When our 1000 kg lift table is closed, its deck rests on posts. Design the pair at the fixed-pivot end, 600 a year.

The post stands on a steel flange whose top is 8 mm above the floor. On its upper end comes a 10 mm cap plate, whose top must be 386 mm above the floor. The cap has an M10 thread on the post's axis for a lifting eye, and the eye's shank reaches 1 mm below the cap.

Each post carries up to 5.1 kN downward. When the table is slung, the eye pulls up with at most 2 kN. Toward the middle of the table the flange ends 28 mm from the post's axis; elsewhere keep within 40 mm of it. Indoor use.

The heights leave 386 − 10 − 8 = 368 mm for the post. A hollow section suits it, since the eye's shank needs free space under the cap and the load is small.

I choose 40 × 40 × 3 mm tube in S235. Its section is about 420 mm², so 5.1 kN gives 12 N/mm². Strength does not set the size. The width leaves the cap ample room for an M10 thread in its middle and a weld all round its edge. Half the width is 20 mm, so the post stands 8 mm inside the flange's edge and leaves space for its own weld.

Both ends are sawn square, with no other machining. The tube is welded to flange and cap, which also takes the upward pull of slinging, and is powder coated with the frame.

The part in OpenSCAD (millimetres):

```openscad
// Left post, at the fixed-pivot end. Drawn lying along y, with its middle on the origin; in the table it stands upright.

$fn = 96;

RAIL_T = 8;
LEFT_POST = [40, 40, 3];
POST_CAP_T = 10;
CLOSED_H = 400;
DECK_T = 4;
DECK_UNDER = CLOSED_H - DECK_T;
PAD_T = 10;
POST_L = DECK_UNDER - PAD_T - POST_CAP_T - RAIL_T;

eps = 0.01;

module rectangle_rounded(wide, high, r) {
    offset(r = r)
        square([wide - 2 * r, high - 2 * r], center = true);
}

module tube_section(wide, high, wall) {
    difference() {
        rectangle_rounded(wide, high, 2 * wall);
        rectangle_rounded(wide - 2 * wall, high - 2 * wall, wall);
    }
}

size = LEFT_POST;
length = POST_L;

rotate([90, 0, 0])
    linear_extrude(height = length, center = true)
        tube_section(size[0], size[1], size[2]);
```
